- Job: the gripping surface of one free roller in a mecanum wheel.
- Datum: the roller's middle, on its axis.
- Core inside: nylon, 6 mm across, between two end discs of 8.8 mm whose inner faces stand at ±18 mm.
- Wheel: nine rollers, with axes at 45 degrees to the axle, crossing radius 32.5 mm. Seen from the side, the wheel must roll as an 80 mm circle, without bumps from roller to roller.
- Room: the wheel's drum comes within 8.8 mm of the roller's axis.
- Load: 2.5 N of weight, or 5 N when the car rocks onto two wheels, and up to 7 N along the axis.
- Dry, hard indoor floors that must not be marked.
- 108,000 a year, so nobody can fit them by hand.

The wheel's circle sets the profile. In the middle the tread needs 40 - 32.5 = 7.5 mm of radius. Twenty degrees of wheel turn later, where the next roller takes over, contact has moved 18 mm along the axis and the radius needed is 5.25 mm. An arc through these points gives a barrel 15 mm thick in the middle and 10.5 at the ends, and 36 mm of length just closes the circle.

TPE grips a hard floor and can be shot straight round the core. The core's end discs shut the mould, and afterwards they hold the tread endwise. TPE sticks to nylon only in grades made for it, so I count on no bond: the 7 N along the axis then bears on the ring of one disc, π/4 × (8.8² - 6²) = 33 mm², at 0.2 MPa, which the rubber still stands easily.

The rubber is 4.5 mm thick in the middle and 2.25 at the ends. I round the end corners by 0.5 mm. This costs a slight tick at each change of roller, to be tested.

The part in build123d (millimetres):

```python
"""Roller tread."""

import math
from build123d import *

WHEEL_D = 80
ROLLERS, ROLLER_ANGLE, ROLLER_AT = 9, 45, 32.5
TREAD_L = 36
CORE_D = 6
SEAM_W, SEAM_H = 0.3, 0.1  # the line round the middle of a tread


def polar(radius, angle):
    return radius * math.cos(math.radians(angle)), radius * math.sin(math.radians(angle))


def tread_radius(turn):
    """Across the roller and along it, where it touches the floor after the wheel has turned so far: the wheel's outline is a true circle."""
    t, (c, s) = math.radians(turn), polar(1, ROLLER_ANGLE)
    along = ROLLER_AT * c * c / s * math.tan(t) + WHEEL_D / 2 * s * math.sin(t)
    return math.hypot(c * math.tan(t), 1) * (WHEEL_D / 2 * math.cos(t) - ROLLER_AT), along


end, top = tread_radius(180 / ROLLERS)[0], TREAD_L / 2
with BuildPart() as tread:
    with BuildSketch(Plane.XZ) as section:
        with BuildLine():
            ThreePointArc((end, -top), tread_radius(0), (end, top))
            Polyline((end, top), (CORE_D / 2, top), (CORE_D / 2, -top), (end, -top))
        make_face()
        fillet(section.vertices().group_by(Axis.X)[-1], 0.5)
        with Locations(tread_radius(0)):
            Rectangle(2 * SEAM_H, SEAM_W, mode=Mode.SUBTRACT)
    revolve()

result = tread.part
```
